- In an artificial hand, ties two finger plates and a clutch plate so that they swing as one, drives the thumb's link, and stops the hand when it is fully open.
- It runs parallel to the fingers' pivot, 10 mm away.
- Places along it, from the index finger's outer face inward: index finger 0 to 4 mm; clutch plate 10 to 11.5; a fixed plate with a 4.5 mm curved slot, 12 to 15; middle finger 16.1 to 20.1. Holes in the moving plates are 4 mm.
- Outside the index finger a 1.5 mm link with a 4.1 mm hole turns on it and must not come off.
- Two printed knuckle halves clamp it from the middle finger on, as far as 27.5 mm.
- Loads: 125 N from the link; 280 N where the fixed slot's end stops it, driven half by the index finger and half by the clutch plate.

All the holes are 4 mm, so this is a plain headed pin with a 3.97 mm shank that slides through the whole stack from the thumb's side. The knuckles clamp it afterwards, so it needs no thread or clip.

The head is 5.2 mm across and only 0.6 mm high, enough to keep the link on. The shank is 29.3 mm long. That puts the head 1.8 mm from the index finger and gives the 1.5 mm link 0.3 mm of play in all.

The stop sets the strength. The index finger pushes with 140 N, 11.5 mm from the middle of the fixed plate, and the clutch plate with 140 N, 2.75 mm from it. If the rod alone carries that, the moment is 140 × 14.25 = 2,000 N·mm, or about 325 MPa. Turned from quenched and tempered 42CrMo4, it carries that and resists wear from the link. A rod this slender bends away from the tool, so its tip has a 60° centre hole for support, 1.5 mm across. A 60° lathe centre would touch a plain 90° cone only with its point. Here it bears on the cone's flank, and its point, which reaches 0.7 mm past the cone, stays clear in a pilot 0.8 mm across and 1.1 mm long.

The model, in CadQuery:

```python
"""Crank rod. Ties the clutch plate and the fingers together, and works the link. The knuckles are clamped on it.

z = 0 is under the head, 1.8 mm outside the index finger's outer face, and the shank runs inward, toward -z.
LINK_Y, INDEX_Y and CRANK_END are measured outward from the arm's middle plane, where the index finger's outer face is at 21.5.
"""

import cadquery as cq

CRANK_D = 4
CRANK_END = -6
PIN_HEAD = (5.2, 0.6)
PIN_PLAY = 0.03
CENTRE_D = 1.5
CENTRE_PILOT = (0.8, 1.1)  # diameter, and length to the tip of the drill's point
LINK_Y = 21.65
LINK_T = 1.5
INDEX_Y = 17.5
BONE_T = 4


def sleeve(d, top, foot=0.0, edge=0.3):
    return [(d / 2 - edge, top), (d / 2, top - edge), (d / 2, foot + edge), (d / 2 - edge, foot)]


def headed_pin(head, d):
    """The head stands on z = 0."""
    return [*sleeve(*head, edge=0.2)[:2], (head[0] / 2, 0), ((d - PIN_PLAY) / 2, 0)]


BONE_FACE = INDEX_Y + BONE_T
HEAD_Y = 2 * LINK_Y + LINK_T - BONE_FACE
CRANK_ROD_OUTSIDE = [*headed_pin(PIN_HEAD, CRANK_D), *sleeve(CRANK_D - PIN_PLAY, 0, CRANK_END - HEAD_Y)[2:]]


def centred(profile):
    """The bore of a pin that is turned on a centre in its tip: a 60° cone, and a pilot that clears the lathe centre's point."""
    foot, pilot = profile[-1][1], CENTRE_PILOT[0] / 2
    cone_end = foot + (CENTRE_D / 2 - pilot) * 3 ** 0.5
    pilot_end = cone_end + CENTRE_PILOT[1]
    return [(0, profile[0][1]), (0, pilot_end), (pilot, pilot_end - pilot / 3 ** 0.5), (pilot, cone_end), (CENTRE_D / 2, foot)]


result = (
    cq.Workplane("XZ")
    .polyline([*CRANK_ROD_OUTSIDE, *centred(CRANK_ROD_OUTSIDE)[::-1]])
    .close()
    .revolve(360, (0, 0), (0, 1))
)
```
